Ground crews steady and lift a cargo drone by two bare cross tubes near the ground. Design the grip for them. The tube is 22 mm across and level, 195 mm above ground, and offers 480 mm of free length between its clamps. The grip sits in the middle and goes on over the tube's end before the clamps close.

Two people lifting together put about 370 N on each grip. They wear winter gloves, work in rain and must find the right place at a glance. The grip must neither slide nor turn. We build 20 aircraft a year with two grips each, so only a simple mould is affordable.

A 22 mm tube is thin for a gloved hand carrying 370 N, so I build it up to 40 mm with soft foam. The sleeve is 165 mm long.

Each end has a lip 44 mm across and 10 mm wide, with rounded edges, which stops a wet glove from sliding off. Between the lips' ramps lie 137 mm of plain grip, enough for a gloved hand.

The foam is red, so that the lifting place shows. It is foamed in a two-part mould round a 22 mm mandrel. The round outline parts along its middle without undercuts, so the mould stays simple. The bore matches the tube, and the sleeve is glued on so that it cannot turn.

CAD program (build123d, mm):

```python
"""Red sleeve. A foam grip with a rounded lip at each end."""

from build123d import *

THIN_D = 22
RED_D, RED_L, RED_LIP, RED_LIP_L = 40, 165, 2, 10


def turned(points, axis=Axis.Z):
    """A solid of revolution from (radius, place along the axis) corners; about Z or X."""
    with BuildPart() as part:
        with BuildSketch(Plane.XZ) as profile:
            Polygon(*(points if axis == Axis.Z else [(x, r) for r, x in points]), align=None)
        revolve(profile.sketch, axis)
    return part.part


r, end = RED_D / 2, RED_L / 2
half = [(r, end - RED_LIP_L - 2 * RED_LIP), (r + RED_LIP, end - RED_LIP_L), (r + RED_LIP, end), (THIN_D / 2, end)]
with BuildPart() as part:
    add(turned([(a, -x) for a, x in half[::-1]] + half, Axis.X))
    fillet(part.edges().filter_by(GeomType.CIRCLE).group_by(SortBy.RADIUS)[-1], 2 * RED_LIP)

result = part.part
```
